Design the side plate for the battery half of a folding toy robot; two of them stand 25 mm apart with a battery holder across them. Take the hinge centre as zero, first along the plate, then across it, positive outward. A 2 mm hinge shaft passes at (0, 0), a 2 mm cross shaft at (19, 0) and a 2 mm wheel axle at (92, -8), all free to turn. The holder is 59.6 mm long and wider than the pair, centred at 54.3 along, with its underside at +0.5. A steel angle 0.5 mm thick crosses the plate just under it, from 0 to +0.5, and lies on the outer face, held by two 2.3 × 3 mm tapping screws at (54.3 ± 2.6, -7.6) whose tips mustn't come through. The angle's other leg lies on a 2.5 mm plywood deck between the two plates, whose top is at 0. The cross shaft pulls with 22 N and the axle pushes across with 3 N. We use 100,000 a year.

The screws settle the thickness: 3 mm less 0.5 mm of steel leaves 2.5 mm, so 2.5 mm plywood takes the whole thread and the tips end flush. It is laser-cut, as every feature goes straight through.

The holder has to sink in, so I cut a recess 60 mm long, 0.2 mm clear at each end. Its floor lies at -0.4, under the steel angle, which therefore rests on the deck and not on this edge.

What remains below the recess is 10.9 mm high. The 3 N at the axle acts 67.7 mm from the start of the recess: 203 N mm on 2.5 × 10.9² / 6 gives about 4 MPa, which plywood carries. Between the cross shaft's hole and the recess 4.2 mm of wood is left.

The shafts run in 2.25 mm holes and the screws bite in 1.8 mm pilots. The head is round, the foot square with 1.5 mm corners, and there is a spare axle hole at (92, 8).

The model, in CadQuery:

```python
"""Battery plate."""

import math

import cadquery as cq

CROSS_U = 19  # hinge to cross shaft
AXLE_U, AXLE_V = 92, -8
PLY = 2.5
PLATE_W, PLATE_END, FOOT_R = 22.6, 95.5, 1.5
HEAD_R, HEAD_U, HEAD_BLEND = 12.4, 7.2, 7
RUN_HOLE, PILOT = 2.25, 1.8
RECESS_U, RECESS_L, RECESS_V = 54.3, 60, -0.4
BRACKET_PITCH = 5.2
BRACKET_ROWS = (2.6, 7.6)


def plate_blank():
    """The strip before the recess is cut: round head, square foot, hinge hole and two axle holes."""
    half_w = PLATE_W / 2
    corner_u = HEAD_U - math.sqrt(HEAD_R**2 - half_w**2)  # head arc meets the long sides
    return (
        cq.Workplane("XY")
        .moveTo(corner_u, -half_w)
        .lineTo(PLATE_END, -half_w)
        .lineTo(PLATE_END, half_w)
        .lineTo(corner_u, half_w)
        .threePointArc((HEAD_U - HEAD_R, 0), (corner_u, -half_w))
        .close()
        .extrude(PLY)
        .edges("|Z")
        .edges(">X")
        .fillet(FOOT_R)
        .edges("|Z")
        .edges("<X")
        .fillet(HEAD_BLEND)
        .faces(">Z")
        .workplane(origin=(0, 0, PLY))
        .pushPoints([(0, 0), (AXLE_U, AXLE_V), (AXLE_U, -AXLE_V)])
        .hole(RUN_HOLE)
    )


# the holder sinks in here
recess = (
    cq.Workplane("XY")
    .box(RECESS_L, PLATE_W, PLY, centered=(True, False, False))
    .translate((RECESS_U, RECESS_V, 0))
)

plate = (
    plate_blank()
    .cut(recess)
    .faces(">Z")
    .workplane(origin=(0, 0, PLY))
    .pushPoints([(CROSS_U, 0)])
    .hole(RUN_HOLE)
    .faces(">Z")
    .workplane(origin=(0, 0, PLY))
    .pushPoints([(RECESS_U + s * BRACKET_PITCH / 2, -BRACKET_ROWS[1]) for s in (-1, 1)])
    .hole(PILOT)
)

result = plate
```
